A propane refrigerator needs its throttle between drier and evaporator. Datum: the drier's outlet face; x to the right, y to the rear, z up.

- The drier's outlet points to the rear and has a socket for 2 mm tube, 10 mm deep.
- The evaporator's inlet opens to the left at (-53.5, 555, 52.5), also for 2 mm tube.
- The pressure falls from about 15 to 3 bar at a cooling duty of about 200 W. The resistance will be trimmed by test.
- The liquid should be cooled by the 8 mm copper suction pipe. Its axis lies at z = 172.5 and runs through (0, 277), (0, -105), (-85, -105) and (-85, 555), with 16 mm bends.
- A soft pad against vibration, 14 mm wide, faces the rear at y = 12, centred on x = -21.5, from z = 0 to 44.
- The compressor shakes at 48 Hz.
- 1,500 a year.

Both sockets take 2 mm tube, so a wall of 0.65 mm leaves a bore of 0.7 mm. Copper brazes into both ends and solders to the suction pipe. I start with a length of 2.8 m, to be confirmed on test.

The direct way is much shorter, so 1.6 m is wound into 14 turns of 36 mm mean diameter at 3 mm pitch. The turns stay 1 mm apart and cannot rattle on each other. The coil is 44 mm high and presses 1 mm into the pad. Each turn is 113 mm, so the resistance can be trimmed by adding or dropping turns without moving the ends.

From the coil the tube rises to the suction pipe and follows its underside for more than 0.8 m, touching it, to be soldered there. It then drops to the evaporator. The bends have the suction pipe's 16 mm radius, so that the two stay together round corners.

The part in build123d (millimetres):

```python
"""Capillary, drawn in the refrigerator's coordinates: the datum, the middle of the drier's outlet face, lies at (-165, 195, 1889.5)."""

from build123d import *

ROOF = 1853
NUT_HEAD = 0.5
SEAT = ROOF + NUT_HEAD  # what is screwed to the roof stands on the rivet nuts' heads
DECK_FLOOR = 1893
COIL_PITCH = 40
PIPE = 8
PIPE_R = 16
SOCKET = 10
STICK_OUT = 15
FIN_Z = 4
LEVELS = [FIN_Z + COIL_PITCH * (level + 0.5) for level in range(4)]
EVAP_L = 399
EVAP_Y = 770
PAN_BOSS = 25
FRAME = (260, 410, 12)
EVAP_Z, COND_Z = DECK_FLOOR + PAN_BOSS, SEAT + FRAME[2]
SPLIT = EVAP_Z + LEVELS[3]
DRIER_AT = (-165, 95, COND_Z + LEVELS[0])
DRIER_L = 100
CAPILLARY = 2
CAPILLARY_WALL = 0.65
SUCTION_X = -250
SUCTION_Y = 90
RISER_Y = 262
LOOP_Y, LOOP_R, LOOP_PITCH, LOOP_TURNS = 225, 18, 3, 14
EVAP_END, EVAP_ROW = -EVAP_L / 2 - STICK_OUT + SOCKET, EVAP_Y - COIL_PITCH / 2
LIQUID_X, LIQUID_Y, LIQUID_Z = DRIER_AT
CAPILLARY_IN = [(LIQUID_X, LIQUID_Y + DRIER_L - SOCKET, LIQUID_Z), (LIQUID_X, LOOP_Y, LIQUID_Z)]
LOOP_TOP, FEED_Y, FEED_Z = LIQUID_Z + LOOP_TURNS * LOOP_PITCH, EVAP_ROW - 36, EVAP_Z + LEVELS[0]
EXCHANGER = [(SUCTION_X, SUCTION_Y), (LIQUID_X, SUCTION_Y)]  # the capillary is soldered under this loop of the suction pipe
CAPILLARY_OUT = [(LIQUID_X, LOOP_Y, LOOP_TOP), (LIQUID_X, RISER_Y, LOOP_TOP),
                 *[(*at, SPLIT - (PIPE + CAPILLARY) / 2) for at in [(LIQUID_X, RISER_Y), *EXCHANGER[::-1], (SUCTION_X, FEED_Y)]],
                 (SUCTION_X, FEED_Y, FEED_Z), (SUCTION_X, EVAP_ROW, FEED_Z), (EVAP_END + 5, EVAP_ROW, FEED_Z)]


def swept(path, d, wall=0):
    with BuildPart() as part:
        with BuildSketch(Plane(path @ 0, z_dir=path % 0)):
            Circle(d / 2)
            if wall:
                Circle(d / 2 - wall, mode=Mode.SUBTRACT)
        sweep(path=path)
    return part.part


with BuildLine() as path:
    Line(*CAPILLARY_IN)
    for turn in range(LOOP_TURNS):
        Helix(LOOP_PITCH, LOOP_PITCH, LOOP_R, (LIQUID_X - LOOP_R, LOOP_Y, LIQUID_Z + turn * LOOP_PITCH))
    FilletPolyline(*CAPILLARY_OUT, radius=PIPE_R)

result = swept(path.wire(), CAPILLARY, CAPILLARY_WALL)
```
